A small stepper swings a thin blade under an oven port. This part joins the two, and decides how high the blade runs.

From the blade's underside, z up:

- Blade: stainless steel 304, 1.5 mm thick, with an 8 mm hole. The joint is permanent and nothing may stand out below.
- Motor shaft: 5 mm, from above, its end at z = 2. The last 15 mm have a flat 2 mm from the axis, which faces at right angles to the blade's arm.
- The motor's mounting plate is at z = 20.
- The blade swings in a cut-out of the oven's 4 mm floor, its top 0.5 mm below the floor's upper face, so its height must come out right without a gauge, and its angle too.
- It must come off the shaft for service.
- Torque: 0.06 N m. Warm, dry.

Yearly need: 300.

Height without a gauge means that something must stop on the shaft. The bore is therefore blind, with a flat floor 2 mm above the blade's underside: push the hub on until it touches, and the blade is at its level.

The bore is 5.05 mm, with a small flare to start it on the shaft. An M3 set screw at z = 9 bears on the shaft's flat, which fixes the angle and lets the hub come off again. At 0.06 N m the force at the shaft's surface is 24 N, easy for one screw on a flat.

A 7.9 mm spigot, exactly as long as the blade is thick, centres the blade and ends flush with its underside. Above it the hub is 14 mm across, which gives a shoulder for the weld and 4.5 mm of thread. It is turned from the blade's own steel, so that the two weld cleanly. Its height of 13.5 mm leaves 6.5 mm under the motor's plate.

The model, in OpenSCAD:

```openscad
// Shutter hub.

$fn = 96;
eps = 0.01;

Z_UPPER = 239;
T_FRONT = 1.5;
T_FRAME = 2;
T_DECK = 8;
NEMA11 = [28, 32, 23, 2.5, 20];
T_POT = 4;
SPACER = [12, 4.5, 18];
Z_DECK = Z_UPPER + T_DECK;
Z_FLOOR = Z_DECK + SPACER[2] + T_POT;
RAMP_DEPTH = 1;
Z_BLADE = Z_FLOOR - T_FRONT - RAMP_DEPTH / 2;
SHUTTER_POST_L = 40;
Z_SHUTTER_MOTOR = Z_DECK + SHUTTER_POST_L + T_FRAME;

SHUTTER_HUB_FLOOR = Z_SHUTTER_MOTOR - NEMA11[4] - Z_BLADE;  // the end of the shaft sets the blade's height

// The outside and the bore, each as [diameter, z] rising.
SHUTTER_HUB_OUTSIDE = [[7.9, 0], [7.9, T_FRONT], [14, T_FRONT], [14, 13], [13, 13.5]];
SHUTTER_HUB_BORE = [[0, 0], [0, SHUTTER_HUB_FLOOR], [5.05, SHUTTER_HUB_FLOOR], [5.05, 13.2], [5.65, 13.5]];

// The profile of a turned piece, from its outside and its bore.
module half_section(outside, inside) {
    polygon([
        for (p = outside) [p[0] / 2, p[1]],
        for (i = [len(inside) - 1 : -1 : 0]) [inside[i][0] / 2, inside[i][1]]
    ]);
}

// A radial hole from the axis out through the +y side.
module set_screw_hole(d, r, z) {
    translate([0, 0, z])
        rotate([-90, 0, 0])
            cylinder(d = d, h = r + eps);
}

difference() {
    rotate_extrude()
        half_section(SHUTTER_HUB_OUTSIDE, SHUTTER_HUB_BORE);
    set_screw_hole(3, 7, 9);
}
```
